A hollow spindle turns a robot's forearm, and this piece joins the two. Take the front face of the spindle bearing's inner ring as zero. The spindle's 80 mm journal ends 4 mm ahead of it, with eight M6 threads on a 68 mm circle and a 6 mm dowel at 34 mm radius, midway between two of the threads. The forearm's face is at 17 mm, with a 90 mm pilot bore that ends at 19 mm. In between, from 3 to 15 mm, sits a fixed shaft seal, 90 × 110 × 12, already in place when this piece goes in from the front. The piece must also clamp the bearing's inner ring. Cables need the 58 mm bore clear. Peak torque is 120 N m, with grease behind the seal; 400 a year are wanted.

One ring does three jobs: it clamps the bearing, carries the seal's lip and centres the forearm. It is 19 mm long, 90 mm outside and 58 mm inside, turned from C45. The outside is ground, since it is both seal land and pilot.

A recess of 80 mm bore, 4.5 mm deep, fits over the journal's end. The journal stands out only 4 mm, so 0.5 mm stays free at the bottom and the rim presses on the bearing, not on the spindle. That gap opens into the cable bore, and bare metal faces would let grease creep into it past the rim and the journal. The ring is therefore fitted with a thin film of flange sealant on the recess's bore, which seals the fit round the journal. The journal pushes any excess into the gap, away from the bearing, and the rim stays dry.

That end enters the seal first. It therefore tapers by 2.1 mm over 4.5 mm, about 25°, which spreads the lip without cutting it.

The forearm's screws pass through eight 6.6 mm holes, and the dowel through a ninth. With about 15 kN in each M6, friction holds 8 × 15 × 0.15 × 34 = 610 N m, five times the peak torque.

The model, in OpenSCAD:

```openscad
// Output ring. Its axis is z and the front is toward -z: the bearing's front face, the brief's zero, lies at z = -155, and the ring's forearm end at z = -174.

$fn = 96;
eps = 0.01;

CLEAR_M6 = 6.6;

J4_BEARING = [80, 120, 16];
J4_BEARING_X = -155;
J4_FRONT_SEAL = [90, 110, 12];
J4_BORE = 58;
ROOT_X = -172;
ROOT_PCD = 68;
ROOT_SPOTS = circle_of(ROOT_PCD, 8, 22.5);
ROOT_PIN_AT = [ROOT_PCD / 2, 0];
SPINDLE_X = J4_BEARING_X - 4;
SPINDLE_R = J4_FRONT_SEAL[0] / 2;
SEAL_LEAD = [2.1, 4.5];  // 25 degrees, on the ends that pass a lip seal (DIN 3760)
OUTPUT_RING_X = ROOT_X - 2;
OUTPUT_RING_PROFILE = [
    [J4_BORE / 2, OUTPUT_RING_X],
    [SPINDLE_R - 0.5, OUTPUT_RING_X],
    [SPINDLE_R, OUTPUT_RING_X + 0.5],
    [SPINDLE_R, J4_BEARING_X - SEAL_LEAD[1]],
    [SPINDLE_R - SEAL_LEAD[0], J4_BEARING_X],
    [J4_BEARING[0] / 2 + 0.5, J4_BEARING_X],
    [J4_BEARING[0] / 2, J4_BEARING_X - 0.5],
    [J4_BEARING[0] / 2, SPINDLE_X - 0.5],
    [J4_BORE / 2, SPINDLE_X - 0.5]
];  // the recess's bore gets flange sealant, against grease in the cable bore

function polar(r, angle) = [r * cos(angle), r * sin(angle)];

function circle_of(d, count, start = 0) =
    [for (k = [0 : count - 1]) polar(d / 2, start + 360 * k / count)];

module cut_holes(spots, d, depth) {
    for (spot = spots)
        translate([spot[0], spot[1], OUTPUT_RING_X - eps])
            cylinder(d = d, h = depth + eps);
}

difference() {
    rotate_extrude()
        polygon(OUTPUT_RING_PROFILE);
    cut_holes(concat(ROOT_SPOTS, [ROOT_PIN_AT]), CLEAR_M6, J4_BEARING_X - OUTPUT_RING_X);
}
```
